- A rear leg of a suction-cup robot: it joins a foot's ball joint to a beam and leads the vacuum up to an ejector.
- Datum: the leg's lower end face, z 0 on its axis, z upward.
- Below: a ball stud with an M6 thread 7 long, whose collar seats on z 0. Ball centre at z −8, vacuum bore 3 mm.
- Beam: underside at z 19, 6 mm thick, with a plain 10.2 mm hole.
- Above the beam: an ejector with a hollow M5 stud 4 long, body 24 wide. It seats on the leg's top end.
- Forces from the foot: 400 N push, 196 N pull, 108 N sideways at the ball.
- Damp hangar air; the joint must not leak.
- Two needed a year.

Everything lies on one axis, so this is a turned part. Stainless 303 cuts freely and needs no plating inside the air passage.

The body is 12.7 mm across up to z 19, where its shoulder bears on the beam. Above that an M10 × 1 thread passes through the hole and takes a thin nut. Push goes straight into the shoulder, over about 45 mm², so 400 N gives 9 MPa.

The lower end is tapped M6 and the upper M5. Both drillings are 20 mm deep in a 39 mm stud, so they meet and form the vacuum passage. Parallel threads leak by themselves, so the ball stud and the ejector both go in with locking thread sealant.

Sideways force stresses the stud most where its thread begins, 3 mm above the shoulder: at most 108 × 30 / 63 = 51 MPa at the thread's root, 8.77 mm across round a 4.2 mm bore. Stainless 303 yields at about 200 MPa. Two flats 11 mm apart at the lower end hold it while the nut is tightened.

CAD program (build123d, mm):

```python
"""Leg stud."""

import math
from typing import NamedTuple
from build123d import *

WAYS = {"+X": (1, 0, 0), "-X": (-1, 0, 0), "+Y": (0, 1, 0), "-Y": (0, -1, 0), "+Z": (0, 0, 1), "-Z": (0, 0, -1)}
BOTH = (-1, 1)
DRILL_POINT = 140
LEAD_IN = 0.3


class Thread(NamedTuple):
    d: float
    pitch: float
    core: float  # tap drill


M5 = Thread(5, 0.8, 4.2)
M6 = Thread(6, 1, 5)
M10_FINE = Thread(10, 1, 9)


class Holes(NamedTuple):
    """Like holes, drilled from one side of a piece."""
    name: str
    face: str
    at: list  # their mouths
    size: object  # a diameter or a Thread
    depth: float  # at the full diameter
    tapped: float = 0  # depth of a thread that ends before the hole does
    through: bool = False
    reamed: bool = False
    sink: float = 0  # 90 degree countersink, across
    seat: tuple = ()  # counterbore: across, deep


FOOT_Z = 33
STUD_L = 7
TAIL_TOP = 58
FLANGE_T = 6
LEG_STUD_R, LEG_STUD_SHOULDER, LEG_STUD_L, LEG_STUD_FLATS = 6.35, TAIL_TOP - FLANGE_T - FOOT_Z, 39, (11, 7)
LEG_STUD_PROFILE = [(LEG_STUD_R - 0.4, 0), (LEG_STUD_R, 0.4), (LEG_STUD_R, LEG_STUD_SHOULDER), (M10_FINE.d / 2, LEG_STUD_SHOULDER),
                    (M10_FINE.d / 2, LEG_STUD_L - 0.6), (M10_FINE.d / 2 - 0.6, LEG_STUD_L)]
LEG_STUD_HOLES = [Holes("Ball stud", "-Z", [(0, 0, 0)], M6, 20, tapped=STUD_L + 2),
                  Holes("Ejector port", "+Z", [(0, 0, LEG_STUD_L)], M5, 20, tapped=6)]


def outline(points, plane=Plane.XY):
    """A closed sketch through points; a third number is the radius of the arc that arrives there (clockwise if positive)."""
    with BuildSketch(plane) as sketch:
        with BuildLine():
            for a, b in zip(points, points[1:] + points[:1]):
                RadiusArc(a[:2], b[:2], b[2]) if len(b) > 2 else Line(a[:2], b[:2])
        make_face()
    return sketch.sketch


def turn(points, bore=0.0, mode=Mode.ADD):
    """Revolves a run of (radius, z) about z, closed along the bore."""
    ends = [(bore / 2, p[1]) for p in (points[-1], points[0]) if p[0] != bore / 2]
    revolve(outline(points + ends, Plane.XZ), Axis.Z, mode=mode)


def span(size):
    return size if isinstance(size, tuple) else (-size / 2, size / 2)


def bar(x, y, z, mode=Mode.ADD):
    """A box; each way is (from, to), or a size about the origin."""
    x, y, z = span(x), span(y), span(z)
    with Locations((sum(x) / 2, sum(y) / 2, sum(z) / 2)):
        Box(abs(x[1] - x[0]), abs(y[1] - y[0]), abs(z[1] - z[0]), mode=mode)


def on(point, face="+Z", x=None):
    """A place whose z stands out of a face."""
    return Plane(point, x_dir=WAYS.get(x, x), z_dir=WAYS[face]).location


def hole_shape(row):
    """One hole of a row, going down from z = 0."""
    thread = isinstance(row.size, Thread)
    r, core = (row.size.d / 2, row.size.core / 2) if thread else (row.size / 2, row.size / 2)
    if row.seat:
        points = [(row.seat[0] / 2, 0), (row.seat[0] / 2, -row.seat[1]), (r, -row.seat[1])]
    elif row.sink:
        points = [(row.sink / 2, 0), (r, r - row.sink / 2)]
    else:
        points = [(r + LEAD_IN, 0), (r, -LEAD_IN)] if row.reamed else [(r, 0)]
    points += [(r, -row.tapped), (core, -row.tapped), (core, -row.depth)] if row.tapped else [(r, -row.depth)]
    if not row.through:
        points.append((0, -row.depth - core / math.tan(math.radians(DRILL_POINT / 2))))
    with BuildPart() as hole:
        turn(points)
    return hole.part


def drill(rows):
    for row in rows:
        shape = hole_shape(row)
        with Locations(*[on(p, row.face) for p in row.at]):
            add(shape, mode=Mode.SUBTRACT)


def flats(across, z0, z1):
    """Two spanner flats."""
    for s in BOTH:
        bar((s * across / 2, s * across), 2 * across, (z0, z1), Mode.SUBTRACT)


with BuildPart() as stud:
    turn(LEG_STUD_PROFILE)
    drill(LEG_STUD_HOLES)
    flats(LEG_STUD_FLATS[0], 0, LEG_STUD_FLATS[1])

result = stud.part
```
